One half of a universal joint, fixed to the end of an axle. All distances are from the joint's centre, along the axle.

The axle ends in a 7 mm stub, from 22 to 12 mm, with two flats at right angles, each 2.7 mm from its axis. The flats run from 19.5 to 12 mm. Two M5 key bolts clamp on them, so that the player can take the joint off.

The joint's middle is a 10 mm cube. A 3 mm dowel, 16 mm long, sticks out of it on both sides and turns in two lined bushes (3 × 4.5 × 3 long) that this part holds. The other half has the same 17 mm outside diameter, and the floor of its fork lies 9 mm beyond the centre.

Torque reaches 8.7 N m at every hard stroke, with the joint bent 26 degrees, for millions of strokes. Yearly need: 6,000.

Over the 13.1 mm between bush middles, 8.7 N m puts 660 N on each ear, and about 740 N at the worst phase of a 26 degree joint. Each ear is 9.2 mm wide and up to 3.45 mm thick. Where its root rounding begins, 7.5 mm from the pin, that bends it to about 150 MPa. A sharp root would invite fatigue, so the roots have a 1.5 mm radius.

The part is turned from 17 mm free-cutting steel, the fork is milled, and nickel protects it. The fork gap is 10.1 mm for the 10 mm cube. The ears end 4.6 mm past the centre, which leaves about 1 mm to the other fork's floor when the joint is bent 26 degrees. Cross holes are reamed to 4.5 mm for the bushes.

A 7 mm reamed bore takes the stub, and two M5 holes at right angles bring both key bolts onto its flats.

The model, in CadQuery:

```python
"""Yoke."""

import cadquery as cq

STUB_D = 7
YOKE_D = 17
YOKE_L = 21
YOKE_BOLT = 16
BLOCK = 10
EAR_W = 9.2
EAR_R = 4
THROAT = 9
FORK_GAP, EAR_ROOT = BLOCK + 0.1, 1.5  # each stroke bends the ears, so their roots are rounded
YOKE_BUSH = (3, 4.5, 3)


def fork(blank):
    """A yoke: two ears with rounded ends, about the middle of the joint."""
    ears = (
        cq.Workplane("XZ")
        .center(0, (THROAT - EAR_W / 2) / 2)
        .rect(EAR_W, THROAT + EAR_W / 2)
        .extrude(YOKE_D, both=True)
        .edges("|Y").edges("<Z")
        .fillet(EAR_R)
    )
    below = cq.Workplane("XY", origin=(0, 0, -THROAT))
    sides = below.box(2 * YOKE_D, 2 * YOKE_D, 2 * THROAT, centered=(True, True, False)).cut(ears)
    gap = below.box(2 * YOKE_D, FORK_GAP, 2 * THROAT, centered=(True, True, False))
    roots = cq.selectors.BoxSelector((-YOKE_D, -YOKE_D, THROAT - 0.1), (YOKE_D, YOKE_D, THROAT + 0.1))
    return blank.cut(sides).cut(gap).edges("|X or |Y").edges(roots).fillet(EAR_ROOT)


blank = fork(
    cq.Workplane("XY", origin=(0, 0, -EAR_W / 2))
    .circle(YOKE_D / 2)
    .extrude(YOKE_L + EAR_W / 2)
    .faces(">Z").edges()
    .chamfer(0.5)
)

bore = cq.Workplane("XY", origin=(0, 0, YOKE_L)).circle(STUB_D / 2).extrude(-14)
pin = cq.Workplane("XZ").circle(YOKE_BUSH[1] / 2).extrude(YOKE_D, both=True)
bolts = [
    cq.Workplane(plane, origin=at).circle(5 / 2).extrude(7.5)
    for plane, at in (("XZ", (0, YOKE_D / 2, YOKE_BOLT)), ("YZ", (-YOKE_D / 2, 0, YOKE_BOLT)))
]

result = blank.cut(bore).cut(pin)
for bolt in bolts:
    result = result.cut(bolt)
```
